The two halves of a submersible's trim wing are moved by one hydraulic cylinder in the gap between them. A link has to join the halves and take the cylinder's push.

- Each half ends in a steel root plate with a flat top. The tops are level and run from 92 to 158 mm either side of the centre line.
- On the link stand two ears, 8 mm thick, 24 mm apart and 46 mm long fore and aft. They carry the cylinder's pin 65 mm above the root plates' tops.
- The cylinder pushes or pulls fore and aft with up to 10 kN.
- All neighbours are weldable 316 stainless.
- Sea water and spray. Two craft a year, one link in each.

The push acts level but above the link, so the link bends sideways and twists at once. A flat bar laid on its broad side is stiff in the direction of the push and gives the ears a wide foot.

I take 50 × 20 mm bar in 316, sawn to 310 mm. It laps each root plate by 63 mm and stops 3 mm short of its outer edge, which leaves a ledge for the weld. Across the 184 mm gap the bending moment is 10 kN × 184 / 4 = 460 N m, and 20 × 50² / 6 = 8333 mm³, so 55 MPa. The pin stands 55 mm over the bar's middle. Half of that 550 N m goes to each side and twists the bar at about 53 MPa. Together that is about half of the steel's yield.

The ears' 46 mm feet leave 2 mm at each edge for their welds. There are no holes: everything is welded on, so two cuts finish the piece.

CAD program (build123d, mm):

```python
"""Cross bar."""

from build123d import *

Z = Vector(0, 0, 1)
CROSS_BAR = (50, 20, 310)


def zone(x0, x1, y0, y1, z0, z1):
    return Solid.make_box(x1 - x0, y1 - y0, z1 - z0, Plane((x0, y0, z0)))


def block(*limits, mode=Mode.ADD):
    add(zone(*limits), mode=mode)


def rod(point, way, d, length, mode=Mode.ADD):
    add(Solid.make_cylinder(d / 2, length, Plane(point, z_dir=way)), mode=mode)


def bore(point, way, d, depth):
    rod(point, way, d, depth, Mode.SUBTRACT)


size = CROSS_BAR
spots = ()
d = 0

wide, thick, length = size
with BuildPart() as bar:
    block(-length / 2, length / 2, -wide / 2, wide / 2, 0, thick)
    for x in spots:
        bore((x, 0, 0), Z, d, thick)

result = bar.part
```
